This is the upper half of the case for a drone's slide-in battery, which is pushed in nose first and pulled out by hand. The case must stay shut for life and not feed a flame.

Heights are from the joint; lengths are from the nose.
- Tray: 38.6 mm wide, 102.1 mm long, rim 1.1 mm thick. On the rim stands a tongue 0.6 mm high, 0.62 mm in from the outside, with a 0.3 mm crest.
- Cells: 35 mm wide, top at 9.4 mm. They may swell by 2.1 mm.
- Circuit board: upright, 34.6 mm wide, 1 mm thick, front face at 8.2 mm, top at 10.7 mm.
- Socket: 18 mm wide, top at 3.7 mm, from 1.3 to 8.2 mm, facing the nose.
- Aircraft's plug: 18 mm wide, top at 3.7 mm; its body enters the nose by 1 mm.
- Bay: 38.8 mm wide, roof at 13.2 mm; the upper corners of its mouth are cut by 2.4 mm at 45°.
- The aircraft's tail ends 1.7 mm behind the pack.

Volume: 50,000 a year.

A sealed case round lithium cells calls for a flame-retardant grade, so I mould the lid in PC-ABS V0 and weld it on ultrasonically. The tray's crest melts first. A 0.52 mm lip on the lid hides the tongue and keeps the melt inside.

The lid is 12.9 mm high with 1.1 mm walls. That leaves 2.4 mm over the cells for swelling and 0.3 mm under the bay's roof. Its two long top edges are chamfered by 2.1 mm to pass the mouth's cut corners; a pack turned over would jam there. The nose narrows by 1.5 mm on the top and each side over 4 mm, so it finds its way in.

Inside, pairs of ribs hold the board's edges, and a notched rib holds the socket in line with its opening.

A tab 22 mm wide reaches 6.5 mm behind the pack, clear of the aircraft's tail. Its end turns up to 2.8 mm, which gives a finger something to pull on.

The model, in CadQuery:

```python
"""Battery lid. z is 0 at the joint and points up; the nose is at y = -31.6, and y runs toward the tab."""

import math
import cadquery as cq

WALL = 1.5  # thickness of the pull tab
RIB_DRAFT = 0.6
SHUT_DRAFT = 3.0  # on the edges of windows and notches, where steel shuts on steel
BOARD_T = 1.0
BODY_Y = 72.2
PACK_W = 38.6
PACK_HIGH = 25.8
PACK_FRONT = -31.6
PACK_BACK = 70.5
PACK_WALL = 1.1
PACK_NOSE = (1.5, 4)
PACK_RIB = 1.05  # thickness of the ribs for board and socket
CRADLE_Y = -27.5
TONGUE = (0.52, 0.6)
PACK_KEY, PACK_EDGE = 2.2, 0.4  # chamfered top edges let the pack in one way up only
PACK_BOARD_Y = -23.4
PLUG_W = 18
PLUG_HIGH = 7.4
LATCH_TIP = 77


def lean(high, draft=RIB_DRAFT):
    return abs(high) * math.tan(math.radians(draft))


def rib(x, y, root, tip, long_x, long_y, draft=RIB_DRAFT):
    """A drafted rib along z, with these sizes at its tip."""
    more = 2 * lean(tip - root, draft)
    return (
        cq.Workplane("XY", origin=(x, y, root))
        .rect(long_x + more, long_y + more)
        .workplane(offset=tip - root)
        .rect(long_x, long_y)
        .loft(ruled=True)
    )


def figure(plane, points, inset=0):
    """A polygon, drawn in by inset; a third number rounds its corner."""
    wire = cq.Wire.makePolygon([plane.toWorldCoords(p[:2]) for p in points], close=True)
    if inset:
        wire = wire.offset2D(-inset, "intersection")[0]
    for x, y, r in (p for p in points if len(p) > 2 and p[2] > inset):
        corner = plane.toWorldCoords((x, y))
        nearest = min(wire.Vertices(), key=lambda v: (v.Center() - corner).Length)
        wire = wire.fillet2D(r - inset, [nearest])
    return wire


def both_sides(points):
    """A right half outline, closed by its mirror image."""
    return points + [(-p[0], *p[1:]) for p in reversed(points)]


def pack_form(inset, root, tip):
    half, (across, along) = PACK_W / 2, PACK_NOSE
    plan = both_sides([(half - across, PACK_FRONT, 2), (half, PACK_FRONT + along, 4), (half, PACK_BACK, 2)])
    sections = [figure(cq.Plane((0, 0, z)), plan, inset + lean(z)) for z in (root, tip)]
    return cq.Workplane(obj=cq.Solid.makeLoft(sections, True))


def pack_key(inset):
    """All that lies under the pack's two chamfers, and between the ramps of its nose."""
    corner, (across, along) = PACK_W / 2 + PACK_HIGH / 2 - PACK_KEY, PACK_NOSE
    chamfers = both_sides([(corner + PACK_HIGH, -PACK_HIGH), (corner - PACK_HIGH, PACK_HIGH)])
    nose = [(PACK_FRONT - along, PACK_HIGH / 2 - 2 * across), (PACK_FRONT + 2 * along, PACK_HIGH / 2 + across), (2 * BODY_Y, PACK_HIGH)]
    ramps = [(y, -z) for y, z in nose] + nose[::-1]

    keep = cq.Workplane("XZ")
    keep = keep.add(figure(keep.plane, chamfers, inset)).toPending().extrude(2 * BODY_Y, both=True)
    between = cq.Workplane("YZ")
    between = between.add(figure(between.plane, ramps, inset)).toPending().extrude(PACK_W, both=True)
    return keep.intersect(between)


def pack_half():
    deep = PACK_HIGH / 2 - PACK_WALL

    # the hollow, with the edges around its ceiling rounded by half the wall
    room = (
        pack_form(PACK_WALL, 0, deep)
        .intersect(pack_key(PACK_WALL))
        .edges()
        .filter(lambda e: e.BoundingBox().zmin > 1)
        .fillet(PACK_WALL / 2)
    )
    for y in (PACK_BOARD_Y - 0.7, PACK_BOARD_Y + BOARD_T + 0.7):
        for s in (-1, 1):
            room = room.cut(rib(s * (PACK_W / 2 - 1.6), y, deep + 1, 2, 2.8, PACK_RIB))
    cradle = rib(0, CRADLE_Y, deep + 1, 0, PLUG_W + 5, PACK_RIB).cut(
        rib(0, CRADLE_Y, 0, PLUG_HIGH / 2 + 0.05, PLUG_W + 0.05, 3)
    )
    room = room.cut(cradle)

    return (
        pack_form(0, 0, PACK_HIGH / 2)
        .faces(">Z")
        .edges()
        .fillet(PACK_EDGE)
        .intersect(pack_key(0))
        .cut(room)
    )


def make_battery_lid():
    mouth = rib(0, PACK_FRONT, 0, PLUG_HIGH / 2 + 0.8, PLUG_W + 0.6, 2 * PACK_WALL + 1, SHUT_DRAFT)
    tab = cq.Workplane("XY", origin=(0, PACK_BACK - 0.3, 0)).box(
        22, LATCH_TIP - PACK_BACK + 0.3, WALL, centered=(True, False, False)
    )
    lip = cq.Workplane("XY", origin=(0, LATCH_TIP - 1.3, 0)).box(22, 1.3, 2.8, centered=(True, False, False))
    return pack_half().cut(pack_form(TONGUE[0], 0, TONGUE[1])).cut(mouth).union(tab.union(lip))


result = make_battery_lid()
```
